- Holds a small camera on top of a robot's tower so that the drivers can see cubes behind the robot.
- It stands on a rail 25 mm wide that runs fore and aft, with two holes for 4.8 mm rivets on its centreline, 27 mm apart.
- The camera is 32 wide, 42 high and 20 deep. Its lens, 16 across, stands 9 out of the front face. Two M4 threads, 13 deep, lie 15 above and 15 below the lens.
- The lens looks level to the rear, 55 to 65 mm above the rail. It may sit up to 10 mm to the outer side of the rail's centreline.
- The cable leaves on the outer side.
- The robot is rammed often; the picture must not wobble.
- Two a year.

For two a year, with a foot, a wall and a rib at right angles, printing in PA12 gives the whole shape in one piece, and nylon survives knocks.

The wall is 5 mm thick, so the 9 mm lens still stands 4 mm clear of it and sees nothing of its own mount. The lens hole is 17 mm, 60 mm up, with screw holes 15 mm above and below.

A bare wall 83 mm high would nod when the robot is hit. A 3 mm rib braces it from the foot to a height of 66 mm. The rib runs along the inner edge, and the camera is moved 8 mm outward to pass it with 1.5 mm to spare. That also leaves the cable's side open.

The foot is 6 mm thick, 48 mm long and as wide as the rail. Both rivets are set before the camera goes on.

The part in CadQuery (millimetres):

```python
"""Camera mount. The lens looks through its wall to the rear, where cubes are picked up."""

import cadquery as cq

TUBE = 25
HALF = TUBE / 2
PLATE = 5
RIVET_HOLE = 5
M4_HOLE = 4.5
CAMERA_RIVETS = (14, 41)

CAMERA_Y, CAMERA_Z, CAMERA_SCREWS, CAMERA_FOOT, LENS_D = 8, 60, (-15, 15), 6, 16

foot = cq.Workplane("XY").box(48, TUBE, CAMERA_FOOT, centered=(False, True, False))
wall = cq.Workplane("XY", origin=(0, -HALF, 0)).box(PLATE, HALF + 28, 83, centered=False)
rib = (
    cq.Workplane("XZ", origin=(0, -HALF, 0))
    .polyline([(PLATE, 4), (30, 4), (PLATE, 66)])
    .close()
    .extrude(-3)
)

rivet_holes = (
    cq.Workplane("XY")
    .pushPoints([(x, 0) for x in CAMERA_RIVETS])
    .circle(RIVET_HOLE / 2)
    .extrude(CAMERA_FOOT)
)
lens_hole = (
    cq.Workplane("YZ")
    .center(CAMERA_Y, CAMERA_Z)
    .circle((LENS_D + 1) / 2)
    .extrude(PLATE)
)
screw_holes = (
    cq.Workplane("YZ")
    .pushPoints([(CAMERA_Y, CAMERA_Z + z) for z in CAMERA_SCREWS])
    .circle(M4_HOLE / 2)
    .extrude(PLATE)
)

result = foot.union(wall).union(rib).cut(rivet_holes).cut(lens_hole).cut(screw_holes)
```
